At the ankle of a prosthetic leg, this part joins the shin tube to the foot's pyramid, and lets strain gauges measure load and ankle moment. The datum is its lower rim. The pyramid's dome has a 24 mm radius and its centre 18 mm below; the pyramid reaches 15 mm above, with flanks of 14 degrees, and four M8 set screws meet them 10 mm above. The tube is 34 mm outside and 29.3 mm inside, and starts 20.5 mm above the rim, with its first 8.5 mm bored to 31.3 mm. Two gauges and a round board, 25.6 mm across, must stay dry inside. A plug bonded into the top shuts them in: its shank is 25.9 mm across and 6 mm long, and the board's lead is potted in its hole. Push-off brings 1,766 N and 247 Nm. Plan for 200 a year.

A gauge needs a place where all the load passes and the metal strains clearly. That place is a neck between cup and tube, 29 mm outside and 24 mm inside, from 18 to 27 mm above the rim. Push-off bends it at 247,000 / 1,271 = 194 MPa. On the inner wall, where the gauges lie, this is about 160 MPa, or 0.8 mm per metre. Radii of 1 mm ease the neck's ends.

Above it a spigot of 29.2 mm is bonded into the tube over 29 mm. The tube's wider end hangs free round the neck, so it carries none of the load there.

Below, a 40 mm barrel takes the set screws, square to the pyramid's flanks. A 2 mm web closes the cup off from the gauges, and the board rests on a step 40 mm up.

The part is turned from stainless 420 and tempered to 28 HRC, for strength and against rust.

The part in FreeCAD (millimetres):

```python
"""Tube receiver. The whole load passes the thin neck that carries the gauges; the tube's end hangs free over it."""

import math
import FreeCAD as App
import Part
from FreeCAD import Vector

dome_r = 24
rim_z = 18
pyramid_root = 22.5
pyramid_root_w = 12
flank = 14
receiver_d = 40
receiver_bore = 26
receiver_depth = 16.5
set_screw_z = 28
tube_d = 34
tube_wall = 2.35
gauge_neck = (29, 18, 27)
gauge_bore = 24
tube_board_d = 25.6
tube_board_z = 40
tube_seat_d = 31
tube_seat_z = 29
tube_spigot_top = 58


def sin(angle):
    return math.sin(math.radians(angle))


def cos(angle):
    return math.cos(math.radians(angle))


def tan(angle):
    return math.tan(math.radians(angle))


def turned(points):
    """A turned shape about Z. Points are (diameter, z), or (diameter, z, a point on the arc that ends there)."""
    loop = [(0, points[0][1]), *points, (0, points[-1][1]), (0, points[0][1])]
    edges = []
    for a, b in zip(loop, loop[1:]):
        start, end = Vector(a[0] / 2, 0, a[1]), Vector(b[0] / 2, 0, b[1])
        if len(b) > 2:
            d, z = b[2]
            edges.append(Part.Arc(start, Vector(d / 2, 0, z), end).toShape())
        else:
            edges.append(Part.LineSegment(start, end).toShape())
    return Part.Face(Part.Wire(edges)).revolve(Vector(0, 0, 0), Vector(0, 0, 1), 360)


def dome_at(z):
    return 2 * math.sqrt(dome_r ** 2 - z ** 2)


def dome_height(d):
    return math.sqrt(dome_r ** 2 - d ** 2 / 4)


def flank_at(z):
    return pyramid_root_w / 2 + (z - pyramid_root) * tan(flank)


tube_bore, neck_root_r = tube_d - 2 * tube_wall, 1
d, start, end = gauge_neck
root = neck_root_r * (1 - cos(45))

# The neck's root arcs run out at the diameter of the tube's seat
body = turned([
    (receiver_d - 3, 0), (receiver_d, 1.5), (receiver_d, 13), (36, 16), (tube_d, start),
    (tube_seat_d, start),
    (d, start + neck_root_r, (d + 2 * root, start + root)),
    (d, end - neck_root_r),
    (tube_seat_d, end, (d + 2 * root, end - root)),
    (tube_seat_d, tube_seat_z), (tube_bore - 0.1, tube_seat_z),
    (tube_bore - 0.1, tube_spigot_top - 0.4), (tube_bore - 0.9, tube_spigot_top),
])

# Domed seat and bore of the receiver
seat_d = dome_at(rim_z)
middle_d = (seat_d + receiver_bore) / 2
receiver_seat = turned([
    (seat_d, 0),
    (receiver_bore, dome_height(receiver_bore) - rim_z, (middle_d, dome_height(middle_d) - rim_z)),
    (receiver_bore, receiver_depth),
])

# Bore for the board and the gauges, each step with a lead-in
edge = 0.2
board_bore = tube_board_d + 0.4
upper_bore = turned([
    (board_bore + 2 * edge, tube_spigot_top), (board_bore, tube_spigot_top - edge), (board_bore, tube_board_z),
    (gauge_bore + 2 * edge, tube_board_z), (gauge_bore, tube_board_z - edge), (gauge_bore, receiver_depth + 2),
])

# Set screws, square to the flanks of the pyramid
way = Vector(cos(flank), 0, -sin(flank))
mouth = Vector(flank_at(set_screw_z), 0, set_screw_z - rim_z) + way * 14.4
set_screw = Part.makeCylinder(8 / 2, 12, mouth, way * -1)

result = body.cut(receiver_seat).cut(upper_bore)
for turn in range(0, 360, 90):
    result = result.cut(set_screw.rotated(Vector(0, 0, 0), Vector(0, 0, 1), turn))

Part.show(result)
```
